- Job: close the lower end of an upright slide's housing, stop the slide, and hold the belt's tension.
- Datum: middle of the housing's end face; x across, y to the front, z down.
- Housing: 100 wide, y = -13 to 34, with M4 threads at x = ±44, y = -5 and 28.
- Slide plate: up to 98 wide, its back at y = 35. It comes down in front and must not trap a finger against this piece.
- Slide buffer, 8 across, strikes at x = 0, y = 39, with 0.35 J.
- Cover strip, 72 wide, its back at y = 44; M3 screws at x = ±20, z = 4.
- Belt tensioner above pulls upward with 130 N through an M4 screw at x = 9, y = -7, turned from below.
- Room below: 20 mm.
- Clean indoor air, some adhesive drips; 300 a year.

This small plate takes a blow, a steady pull and threads in its edge, so I mill it from 6061-T6, 8 mm thick. That puts the strip's M3 threads in the middle of the front edge.

The outline follows the housing, 100 mm wide. Only a tongue 68 mm wide runs on to y = 44. It catches the whole buffer, which covers y = 35 to 43, and carries the strip. Beside the tongue the plate stops at y = 34, so the slide's outer parts, 1 mm further forward, have no edge below them to close on. The inner corners have a 4.5 mm radius for the cutter.

Four M4 screws hold the plate, with heads sunk 4.2 mm from below. The tensioning screw has the same counterbore. Its head bears on the plate, and the belt's 130 N presses the plate against the housing instead of pulling it off.

The model, in CadQuery:

```python
"""Head bottom plate."""

import math
import cadquery as cq

SIDES = (1, -1)
PITCH = {3: 0.5}
CLEAR = {4: 4.5}
COUNTERBORE = {4: (7.5, 4.2)}  # across, deep
DRILL_POINT = 140  # degrees
AXIS_W, PORT_Y = 100, 44
WEB_T = 7
LEG_H = 13
WALL_TOP = 34
PORT_Z = (-50, -20, -5, 28)  # y of the screw rows; this plate takes the last two
BLOCK_H = 28
PLATE_LOW, PLATE_T = WEB_T + BLOCK_H, 8
PLATE_TOP = PLATE_LOW + PLATE_T
STRIP_Z = PLATE_TOP + 1
HEAD_PLATE_T = 8
Z_DRIVE_Y = 9
Z_STRIP_SCREW = 20
Z_SHOULDER = (34, 4.5)  # x, radius: beyond it the bottom plate is cut back to the walls, so the carriage closes on no finger
CARRIER_JACK_Z = -7


def tap(thread, depth):
    """A blind thread, with the tap drill's run-out and point behind it."""
    core = thread - PITCH[thread]
    drilled = depth + math.ceil(2 * PITCH[thread])
    point = core / 2 / math.tan(math.radians(DRILL_POINT / 2))
    return (
        cq.Workplane("XY")
        .polyline([
            (0, 0),
            (thread / 2, 0),
            (thread / 2, -depth),
            (core / 2, -depth),
            (core / 2, -drilled),
            (0, -drilled - point),
        ])
        .close()
        .revolve(360, (0, 0, 0), (0, 1, 0))
    )


# It lies flat, x across, y toward the front; z = 0 bears on the housing.
plate = (
    cq.Workplane("XY")
    .center(0, (STRIP_Z - LEG_H) / 2)
    .rect(AXIS_W, STRIP_Z + LEG_H)
    .extrude(HEAD_PLATE_T)
    .edges("|Z")
    .edges("<Y")
    .fillet(1.5)
)

shoulders = (
    cq.Workplane("XY")
    .pushPoints([(s * (Z_SHOULDER[0] + AXIS_W) / 2, (WALL_TOP + AXIS_W) / 2) for s in SIDES])
    .rect(AXIS_W - Z_SHOULDER[0], AXIS_W - WALL_TOP)
    .extrude(HEAD_PLATE_T)
    .edges("|Z")
    .fillet(Z_SHOULDER[1])
)
plate = plate.cut(shoulders)

screws = [(s * PORT_Y, y) for s in SIDES for y in PORT_Z[2:]]
plate = (
    plate.faces(">Z")
    .workplane(origin=(0, 0, HEAD_PLATE_T))
    .pushPoints(screws + [(Z_DRIVE_Y, CARRIER_JACK_Z)])
    .cboreHole(CLEAR[4], *COUNTERBORE[4])
)

for s in SIDES:
    plate = plate.cut(tap(3, 8).translate((s * Z_STRIP_SCREW, STRIP_Z, HEAD_PLATE_T / 2)))

result = plate
```
